This is the clockwise propeller (seen from above) of a 10-inch load-carrying quadcopter, which needs 20,000 a year. It must give 40 N of thrust at 14,221 rpm for at most 0.67 N m. The hub sits on a flat 15 mm seat; from there a 5 mm shaft rises 16.3 mm, and a locknut 7.1 mm high with an 11.8 mm flange clamps the hub and carries the drive by friction. The next propellers turn on axes 311 mm away, and the supporting arm lies 29.7 mm below the seat. Dust and small stones are to be expected.

Twisted blades in these numbers call for moulding. I choose PA6-GF30 for its stiffness and toughness.

Three blades share the 40 N on a 254 mm disc, which leaves 57 mm to the next one. From a radius of 57 mm outwards they follow a 127 mm pitch. Further in, the angle stays near 21 to 25 degrees, because true pitch would stand the roots almost on edge. The blades are widest, about 22 mm in plan, at a quarter of the radius and taper to a swept tip.

The roots are 4.2 mm thick. I estimate about 40 MPa there at full speed, to be tested.

The hub is 8.5 mm high, so the nut still gets its full thread. Six small cores underneath avoid a thick lump of plastic and leave a rib behind each root. The bore is reamed to 5.02 mm after moulding, so the propeller runs true.

The part in build123d (millimetres):

```python
"""Propeller CW."""

import math
from build123d import *

PROP_R, PROP_PITCH, BLADES = 127, 127, 3
HUB_D, HUB_H, HUB_BORE, HUB_DRAFT = 15, 8.5, 5.02, 0.6
HUB_CORE_D, HUB_CORE_R, HUB_CORE_H = 2, 5, 5.5  # coring under the hub, to either side of the rib behind each root
EDGE_LAND, CAMBER = 0.8, 0.035
BLADE = [  # radius, leading edge, trailing edge, height of the leading edge, thickness, blade angle (None: from the pitch)
    (4, 6.1, -6.1, 6.1, 4.2, 22), (12, 7.7, -7.6, 7.6, 4.2, 25), (21, 8.6, -11.6, 9, 3.6, 24), (31, 8.7, -13.8, 9.8, 2.9, 23),
    (43, 8.2, -14, 9.6, 2.4, 21.5), (57, 7.5, -13.2, 9, 2, None), (74, 6.2, -11.7, 7.8, 1.7, None), (93, 3.6, -10.2, 6.6, 1.5, None),
    (108, 0.5, -9.2, 5.6, 1.3, None), (119, -2.6, -8.5, 4.9, 1.1, None), (PROP_R - 0.3, -5.6, -8, 4.3, 0.9, None)]


def section(points):
    """Half the section of a round piece, from points (radius, z)."""
    with BuildSketch(Plane.XZ) as sketch:
        Polygon(*points, align=None)
    return sketch.sketch


ON_FLOOR = (Align.CENTER, Align.CENTER, Align.MIN)


def camber_line(row, hand, shares=(0, 0.06, 0.2, 0.4, 0.6, 0.8, 1)):
    """Points (y, z, thickness) of a blade section, from leading to trailing edge. hand: 1 anticlockwise from above, -1 clockwise."""
    radius, leading, trailing, top, thick, angle = row
    slope = math.tan(math.radians(angle)) if angle else PROP_PITCH / (2 * math.pi * radius)
    chord = leading - trailing
    return [(hand * (leading - s * chord), top - s * chord * slope + 4 * CAMBER * chord * s * (1 - s), EDGE_LAND + (thick - EDGE_LAND) * 2.6 * math.sqrt(s) * (1 - s)) for s in shares]


def blade_section(row, hand):
    line = camber_line(row, hand)
    with BuildSketch(Plane.YZ.offset(row[0])) as sketch:
        with BuildLine():
            back = Spline([(y, z + t / 2) for y, z, t in line])
            face = Spline([(y, z - t / 2) for y, z, t in line])
            Line(back @ 0, face @ 0)
            Line(back @ 1, face @ 1)
        make_face()
    return sketch.sketch


hand = -1

hub, lean = HUB_D / 2, HUB_H / 2 * math.tan(math.radians(HUB_DRAFT))
with BuildPart() as blade:
    loft([blade_section(row, hand) for row in BLADE])
with BuildPart() as prop:
    revolve(Rot(0, 0, 180 / BLADES) * section([(0, 0), (hub, 0), (hub - 2 * lean, HUB_H), (0, HUB_H)]))
    with PolarLocations(0, BLADES):
        add(blade.part)
    Hole(HUB_BORE / 2)
    with PolarLocations(HUB_CORE_R, 2 * BLADES, 90 / BLADES):
        Cylinder(HUB_CORE_D / 2, HUB_CORE_H, align=ON_FLOOR, mode=Mode.SUBTRACT)

result = prop.part
```
